This piece ties the display head of a serving robot to its frame of two upright steel tubes, 16 mm in diameter and 90 mm between centres. Taking the display's middle as datum, the tubes run straight up to 51 mm below it, where their inner sides can be welded to; above that they lean 13 degrees, through the plane in which the piece stands. The head hangs on four M3 spacers at 25 mm to either side and 27 mm above and below the datum, a sensor bar ends 110 mm below it, and people push on the head with up to 50 N; 1,000 are made a year, and the piece is coated together with the frame.

The tubes can only be welded to where they are straight, which is lower than the head's screws. So the plate is an upside-down T.

Its foot is 114 mm wide and 24 mm high, and lies across both tubes just under their bend. From it a tongue 66 mm wide rises between the tubes, with 4 mm free on each side, and stays upright while they lean through its plane. It ends 8 mm above the upper screws.

A 50 N push at the display's middle bends the tongue over 52 mm. In 3 mm sheet that is 2.6 N m on 99 mm³, or 26 MPa, which is little for S235. This steel also welds easily to the tubes.

The plate is flat, so laser cutting finishes it, with four 3.4 mm holes that leave the M3 screws a little play to square up the head.

CAD program (CadQuery, mm):

```python
"""Head plate."""

import cadquery as cq

FACE_Z = 1064
CLEAR = {2.5: 2.9, 3: 3.4, 4: 4.5, 5: 5.5, 6: 6.6, 8: 9}  # ISO 273 medium clearance holes
STEEL_T = 3
HOOP_Y = 45
HEAD_PLATE_Z = 988
FACE_SCREWS = (50, 54)


def make_head_plate():
    """Welded across the hoops, with a tongue between them for the head, whose display's middle is the origin."""
    foot, neck, top = HEAD_PLATE_Z - FACE_Z, HEAD_PLATE_Z + 24 - FACE_Z, FACE_SCREWS[1] / 2 + 8
    half = [(HOOP_Y + 12, foot), (HOOP_Y + 12, neck), (HOOP_Y - 12, neck), (HOOP_Y - 12, top)]
    return (
        cq.Workplane("XY")
        .polyline(half + [(-x, y) for x, y in reversed(half)])
        .close()
        .extrude(STEEL_T)
        .edges("|Z and (not >Y)")
        .fillet(3)
        .edges("|Z and >Y")
        .fillet(4)
        .faces(">Z")
        .workplane(origin=(0, 0, 0))
        .rarray(*FACE_SCREWS, 2, 2)
        .hole(CLEAR[3])
    )


result = make_head_plate()
```
